An idler sprocket must run in line with its chain, clear of the arm that carries it. A spacer on the idler's screw sets that distance. 120 a year.

Datum: the arm's face.
- The middle of the chain's plane is 25 mm away.
- The idler's inner race is 18 mm wide, centred on that plane, with a 16.2 mm bore and 28 mm outside. Only the race may be touched; the sprocket turns round it.
- An M16 screw passes through race and spacer into the arm and is tightened to 30 kN.
- The chain pulls the idler sideways with up to 3.1 kN.
- Indoor dust, a little chain oil.

The length is what remains between arm and race: 25 - 9 = 16 mm. The outside diameter is my choice. At 25 mm it stays inside the 28 mm race and can't drag on the sprocket.

With a 16.5 mm bore and 0.5 mm chamfers outside, each end has 239 mm² to press on. The screw's 30 kN then gives 126 MPa, which S235 stands. The full preload of a strong M16 screw would crush it, so the torque has to be kept.

The chain's 3.1 kN at 25 mm tilts the joint with 78 N m. The clamped ring stays closed up to about 30 kN x 4.4 mm = 132 N m.

It is turned from bar and parted off in one set-up, which keeps the ends parallel, and then blackened.

The part in CadQuery (millimetres):

```python
"""Idler spacer."""

import cadquery as cq

LEAD_IN = 0.5
CHAIN_Y = 295
IDLER_W = 18
ARM_Y = 320
IDLER_SPACER_D = 25
IDLER_SPACER_BORE = 16.5
IDLER_SPACER_L = ARM_Y - CHAIN_Y - IDLER_W / 2
outside = IDLER_SPACER_D
bore = IDLER_SPACER_BORE
length = IDLER_SPACER_L

result = (
    cq.Workplane("XY")
    .circle(outside / 2)
    .extrude(length)
    .edges("%CIRCLE")
    .chamfer(LEAD_IN)
    .faces(">Z")
    .workplane()
    .hole(bore)
)
```
